On top of a drone's power distributor lies a live copper plate. Two bolts clamp the stack, and this part goes between the plate and their nuts.

- It must press on the copper round an opening 16.4 mm square, centred on the axis.
- The bolts are M3 x 30, at x ±4 mm. The stack below takes 23 mm of their length and each lock nut 4 mm; the nut's thread must be filled.
- The nuts must not touch the plate.
- The block below fills the opening up to 0.2 mm under the plate's top face. Two holes in it, 3.4 mm wide and 3 mm deep, at (0, 5) and (4, -5), are free for locating.
- Fuses and lugs begin 20 mm from the axis.
- 12 a year; 25 V; dry air.

The part is an insulating washer for two nuts. The bolts leave 30 - 23 - 4 = 3 mm for it. I make it 2 mm thick, so 1 mm of bolt stands out of each lock nut.

It is 26 mm square with 6 mm corner radii. That overlaps the opening by 4.8 mm on each side, so it bears on copper all round, and its corners stay 4 mm short of the fuses. The nuts sit over the opening, with plastic between them and the plate. They can bend the cap by only 0.2 mm before the block bears it.

Two pegs, 3 mm in diameter and 2.5 mm long, enter the holes below and keep the cap in place while the bolts come up through its 3.4 mm holes. Sintered PA12 insulates and makes plate and pegs in one, with no tool to pay for.

CAD program (CadQuery, mm):

```python
"""Bus cap."""

import cadquery as cq

M3_CLEAR = 3.4
PEG_D, PEG_H = 3, 2.5  # locates the cap in the 3.4 mm holes of the block below
LEAD_IN = 0.5
BUS_BOLT_X = 4
BUS_BLOCK = 26
BUS_CAP_H = 2
BUS_PEG_Y = 5
BUS_BOLT_SPOTS = [(BUS_BOLT_X, 0), (-BUS_BOLT_X, 0)]
BUS_PEG_SPOTS = [(0, BUS_PEG_Y), (BUS_BOLT_X, -BUS_PEG_Y)]  # they fit one way only


def pegs(spots, height=PEG_H):
    """Hang from z = 0, with a lead-in."""
    return (
        cq.Workplane("XY")
        .pushPoints(spots)
        .circle(PEG_D / 2)
        .extrude(-height)
        .faces("<Z")
        .edges()
        .chamfer(LEAD_IN)
    )


cap = (
    cq.Workplane("XY")
    .rect(BUS_BLOCK, BUS_BLOCK)
    .extrude(BUS_CAP_H)
    .edges("|Z")
    .fillet(6)
    .cut(
        cq.Workplane("XY")
        .pushPoints(BUS_BOLT_SPOTS)
        .circle(M3_CLEAR / 2)
        .extrude(BUS_CAP_H)
    )
    .union(pegs(BUS_PEG_SPOTS))
)

result = cap
```
